- Job: the pivot between the two legs of a spring inside caliper. It also carries the finger grip.
- Datum: the pivot axis, at mid-thickness of the legs; "up" is toward the grip.
- Legs: 4.8 mm thick, one on each side. Each has a groove of 3.0 mm radius, cut 1 mm deep into its inner edge, and rocks through 31°. The spool must keep both in one plane with no more than 0.1 mm of side play.
- Grip stem: 2.5 mm, entering from above on the centre line. It is threaded M2.5 × 0.45 from 2.8 mm below the axis to the end of the run-out, 0.9 mm above it. The spool must set its height.
- Loads: the legs squeeze the pivot with up to 370 N. A 20 N knock, parallel to the pivot axis, acts on the grip 40 mm up.
- Surroundings: oil and fine chips.
- Quantity: 3,000 a year.

The legs need a hard, round waist and two flat walls, so this is one turned piece of C45, hardened to about 50 HRC and ground where the legs run.

The waist is 5.9 mm, 0.1 mm under the grooves, so each leg can rock. The flanges stand 4.86 mm apart, which leaves 0.06 mm of side play on a 4.8 mm leg. At 9.5 mm across, they overlap the legs well past the 1 mm grooves.

The stem's hole crosses the waist and goes right through, so a tap can run out. Its upper part is a plain 2.55 mm socket, close enough for the unthreaded stem to lean on its wall in a knock. The socket's floor lies 0.6 mm above the axis. The thread's run-out tightens there and fixes the grip's height.

The outer faces are domed, with a small dimpled boss.

The model, in CadQuery:

```python
"""Spool. Z is the pivot axis, and +Y points up, toward the grip."""

import cadquery as cq

LEG_T = 4.8
FLANGE_D, FLANGE_RIM, FLANGE_T, FLANGE_R = 9.5, 0.6, 1.5, 18
BOSS_D, BOSS_H, DIMPLE_D, DIMPLE_DEPTH = 4.1, 0.25, 1.7, 0.5
WAIST_D, WAIST_PLAY, WAIST_L = 6, 0.1, LEG_T + 0.06  # the legs' squeeze takes up the waist's play
STEM_D = 2.5
SOCKET_D = STEM_D + 0.05  # the top of the waist holds the plain stem and spares the thread
SOCKET_FLOOR = 0.6  # the thread's run-out tightens here like a stud's, and sets the grip's height

waist, inside, face = (WAIST_D - WAIST_PLAY) / 2, WAIST_L / 2, WAIST_L / 2 + FLANGE_T
spool = (
    cq.Workplane("XZ")
    .moveTo(BOSS_D / 2, face - BOSS_H)
    .radiusArc((FLANGE_D / 2, inside + FLANGE_RIM), FLANGE_R)
    .lineTo(FLANGE_D / 2, inside)
    .lineTo(waist, inside)
    .lineTo(waist, 0)
    .lineTo(0, 0)
    .lineTo(0, face - DIMPLE_DEPTH)
    .lineTo(DIMPLE_D / 2, face)
    .lineTo(BOSS_D / 2 - BOSS_H, face)
    .close()
    .revolve(360, (0, 0, 0), (0, 1, 0))
    .mirror("XY", union=True)  # the rear flange is like the front one
)
spool = (
    spool.copyWorkplane(cq.Workplane("ZX", origin=(0, WAIST_D / 2, 0)))
    .pushPoints([(0, 0)])
    .cboreHole(STEM_D, SOCKET_D, WAIST_D / 2 - SOCKET_FLOOR)
)

result = spool
```
